The outer shell of a pass box's door leaf is needed, 1200 a year. The leaf closes a doorway 530 wide and 539 mm high and swings 120° outward. Positions are from the doorway's centre and the cabinet's face.

- The leaf is flush with the cabinet and 25 mm thick, including an inner skin 500 x 500 x 1.2 mm that closes its back.
- The hinges leave 525 mm of height, including a 0.5 mm thrust washer. Their pins have 10 mm shanks, 250 mm to the left and 8 mm deep, at top and bottom.
- Panes of 355 x 365 mm lie flush in the face, with a 1.5 mm sealed joint round them.
- The handle's two M5 screws sit 239 mm to the right, 27 mm above and below the middle.
- When open, the leaf meets two 20 mm buffers, with up to 1020 N on each. They touch its face at places that lie 190 mm to the left and 248.8 mm up and down when it is shut. Solid blocks inside back these places.
- It is wiped daily with 70% isopropyl alcohol.

I fold the shell from one sheet of 1.2 mm 304, so the face and all four edges have no open seam except at the corners, which are relieved and welded shut. It measures 524 x 524 mm, which leaves 3 mm at each side and 0.5 mm of end play at the hinges. The hinge-side corner swings at √(12² + 8²) = 14.4 mm from the pivot, inside the 15 mm to the doorway's edge.

The walls are 23.8 mm deep; the skin brings the leaf to 25. Lips of 16 mm on the left and right walls carry the skin, which laps them by 4. Top and bottom have no lips, because the brake cannot fold them on all four sides. Separate angles do that job.

The window opening is 358 x 368 mm, the panes plus their joint. The 10.5 mm pivot holes begin 2.75 mm from the face, and the bend ends at 2.4. Cut in the flat they would distort, so they are drilled after folding.

The model, in CadQuery:

```python
"""Door pan."""

import cadquery as cq

T = 1.2  # cabinet sheet, bent at an inside radius of one thickness
CORNER_RELIEF, CORNER_GAP = 2 * T + 0.6, 0.15  # of folded pans, closed by the corner weld
DOOR_W, DOOR_H, DOOR_T = 524, 524, 25
DOOR_LIP = 16
WINDOW_W = 358
WINDOW_H = 368
PIVOT_X = -250
PIVOT_DEPTH = 8
PIVOT_SHANK = 10
LOCK_X = 239
HANDLE_SCREW = 27
CLEAR = {3: 3.4, 4: 4.5, 5: 5.5, 6: 6.6, 8: 9}
BOTH = (-1, 1)


def pair(span, about=(0, 0)):
    return [(about[0] + i * span / 2, about[1]) for i in BOTH]


LEAF_HOLE = PIVOT_SHANK + 0.5


def block(w, length, bottom, top):
    """Box centred on the z axis, between two heights."""
    return cq.Workplane(origin=(0, 0, bottom)).box(w, length, top - bottom, centered=(True, True, False))


def channel(w, leg, length, lip=0):
    """Channel along y with its back on z = 0 and its legs toward -z; lips turn inward."""
    bends = "|Y" if lip else "|Y and >Z"
    floor = -leg + T if lip else -leg
    outside = block(w, length, -leg, 0).edges(bends).fillet(2 * T)
    inside = block(w - 2 * T, length, floor, -T).edges(bends).fillet(T)
    section = outside.cut(inside)
    if lip:
        section = section.cut(block(w - 2 * lip, length, -leg, -leg + 2 * T))
    return section


def pan(w, h, deep, lip=0):
    """Sheet pan with its face on z = 0 and four walls toward -z; the corners are relieved, the left and right walls may have lips."""
    wall_height = deep - CORNER_RELIEF * (2 if lip else 1)
    tray = cq.Workplane()
    for angle, across, along, turned_in in ((0, w, h, lip), (90, h, w, 0)):
        walls = (
            cq.Workplane(origin=(0, 0, -CORNER_RELIEF - wall_height))
            .pushPoints(pair(across - T))
            .box(T, along - 2 * (T + CORNER_GAP), wall_height, centered=(True, True, False))
        )
        sheet = channel(across, deep, along - 4 * T, turned_in).union(walls)
        sheet = sheet.rotate((0, 0, 0), (0, 0, 1), angle)
        tray = tray.union(sheet) if tray.solids().size() else sheet
    return tray


window = block(WINDOW_W, WINDOW_H, -T, 0).edges("|Z").fillet(1)
handle_holes = (
    cq.Workplane()
    .pushPoints([(LOCK_X, HANDLE_SCREW), (LOCK_X, -HANDLE_SCREW)])
    .circle(CLEAR[5] / 2)
    .extrude(-T)
)
pivot_holes = (
    cq.Workplane("XZ")
    .center(PIVOT_X, -PIVOT_DEPTH)
    .circle(LEAF_HOLE / 2)
    .extrude(DOOR_H, both=True)
)

leaf = (
    pan(DOOR_W, DOOR_H, DOOR_T - T, DOOR_LIP)
    .cut(window)
    .cut(handle_holes)
    .cut(pivot_holes)
)

result = leaf
```
